Eight leads, the thickest 4 mm, leave a 300 V motor through a 26.8 mm hole in its aluminium housing, whose wall is only 8.5 mm thick at the thinnest point, and go on into a cable elbow with a 27 mm bore. The part wanted here protects the leads at this crossing, centres the elbow over the hole, and keeps the two metal parts 0.8 mm apart, inside a gasket with a 32.4 mm opening. It gets as warm as the housing, up to 100 °C, and 3,000 are used a year.

The leads need a smooth insulating edge where two metal parts meet, so this is a moulded sleeve of flame-retardant, glass-filled PBT.

Its outside is 26.6 mm, a loose fit in both bores that still centres the elbow. The 1.2 mm wall leaves a 24 mm passage. It reaches 7 mm down, so it stays inside the thinnest part of the wall, and 3.2 mm up into the elbow. Its ends are rounded, but the lower one doesn't cover the hole's inner edge: it stops 1.5 mm short where the wall is thinnest, and 5 mm short where it is 12 mm thick. Leads that bend into the hole would chafe there on a sharp edge of bare aluminium. A sleeve long enough to cover that edge all round would stand in the way of the leads that come in along the housing's wall. So the housing's designer is asked to round the edge to 1 mm all round, before the stator goes in. Where the wall is thinnest, the rounding starts 0.5 mm below the sleeve's end, so the two don't meet.

A collar 29.2 mm across is trapped between the two metal faces. It is 0.8 mm thick, so it keeps the sleeve in place and also sets how far the gasket is squeezed. The mould parts under this collar, and both ends taper away from it.

The model, in CadQuery:

```python
"""Lead bush. Lines the opening for the leads and centres the elbow on it."""

import cadquery as cq

GASKET_GAP = 0.8
BUSH_D = 26.6
BUSH_WALL = 1.2

BUSH_DOWN, BUSH_UP = 7, 4

r, bore = BUSH_D / 2, BUSH_D / 2 - BUSH_WALL
bush = (
    cq.Workplane("XZ")
    .polyline([
        (bore + 0.1, -BUSH_DOWN),
        (r - 0.15, -BUSH_DOWN),
        (r, 0),
        (r + 1.3, 0),
        (r + 1.3, GASKET_GAP),
        (r, GASKET_GAP),
        (r - 0.15, BUSH_UP),
        (bore - 0.1, BUSH_UP),
    ])
    .close()
    .revolve(360, (0, 0, 0), (0, 1, 0))
    .faces("<Z or >Z")
    .edges()
    .fillet(0.4)
)

result = bush
```
